Design the collar that squeezes a slit hub onto a 9 mm motor shaft. The hub's end is 11.98 mm across and 10 mm long, with a 1 mm slit through both walls. Midway along it, on one slit, is a 2.4 mm hole for a pin that must keep the collar from turning on the hub.

The collar turns inside a 42 mm bore with 12.4 mm of length free. The only access is an 8 mm hole in the side of that bore. Its line runs square to the axis, 9.5 mm to one side of it, level with the middle of the hub's end.

The joint must hold 0.72 N m with a large reserve, since nobody can inspect it later. It runs at up to 4,300 rpm, so unbalance must stay below 2 g mm with everything fitted. It is undone only when a motor is changed. Quantity: 3,000 a year.

The access hole decides the layout: a single M4 cap screw lies across the collar, 9.5 mm from the axis, where a key reaches it. Its head sits in a 7.5 mm counterbore, and the thread is in the collar itself. At 4.5 N m, which calls for grade 12.9, it pulls about 5.6 kN, which gives roughly 0.1 × 5,600 × 0.009 = 5 N m of grip.

The collar is turned from 42CrMo4, 30 mm outside, 12 mm bore and 10 mm long. A 1.5 mm slit on the screw's side lets it close. Opposite, a 2 mm hole takes a spring pin that reaches into the hub and keeps slit over slit.

Slit, counterbore and screw leave the collar about 29 g mm out of balance. Two 6 mm holes at 10.5 mm radius, placed unevenly on the far side, bring this to an estimated 1 g mm or less. They leave walls of 1.5 mm inside and outside.

CAD program (CadQuery, mm):

```python
"""Clamp collar."""

import math
import cadquery as cq

LEAD = 0.3  # lead-in chamfer
BORE_LEAD = 0.4
CLEAR = {2.5: 2.7, 3: 3.4, 4: 4.5}
COLLAR_D, COLLAR_BORE, COLLAR_L, COLLAR_SLIT = 30, 12, 10, 1.5
CLAMP_OFFSET, CLAMP_SEAT, CLAMP_BORE = 9.5, 4, 7.5
COLLAR_PIN_D = 2
COLLAR_PIN_TURN = -90
COUNTER_D, COUNTER_R, COUNTER_TURNS = 6, 10.5, (-165, -59)  # two holes balance slit, counterbore and screw


def polar(radius, angle):
    return radius * math.cos(math.radians(angle)), radius * math.sin(math.radians(angle))


def radial(radius, angle, z):
    """A place on a round face, looking outward."""
    return cq.Plane(origin=(*polar(radius, angle), z), xDir=(0, 0, 1), normal=(*polar(1, angle), 0))


collar = (
    cq.Workplane("XY")
    .circle(COLLAR_D / 2)
    .circle(COLLAR_BORE / 2)
    .extrude(COLLAR_L)
    .edges("%CIRCLE")
    .edges(cq.selectors.RadiusNthSelector(0))
    .chamfer(BORE_LEAD)
    .edges("%CIRCLE")
    .edges(cq.selectors.RadiusNthSelector(-1))
    .chamfer(LEAD)
)

clamp = cq.Workplane("YZ", origin=(CLAMP_SEAT, CLAMP_OFFSET, COLLAR_L / 2))
slit = cq.Workplane("XY").box(COLLAR_SLIT, COLLAR_D, COLLAR_L, centered=(True, True, False))
pin = cq.Workplane(radial(COLLAR_D / 2, COLLAR_PIN_TURN, COLLAR_L / 2))
counter = cq.Workplane("XY").pushPoints([polar(COUNTER_R, turn) for turn in COUNTER_TURNS])

result = (
    collar
    .cut(clamp.circle(CLAMP_BORE / 2).extrude(COLLAR_D))
    .cut(clamp.circle(CLEAR[4] / 2).extrude(-CLAMP_SEAT))
    .cut(clamp.circle(4 / 2).extrude(-COLLAR_D))
    .cut(slit.translate((0, COLLAR_D / 2, 0)))
    .cut(pin.circle(COLLAR_PIN_D / 2).extrude(-COLLAR_D / 2))
    .cut(counter.circle(COUNTER_D / 2).extrude(COLLAR_L))
)
```
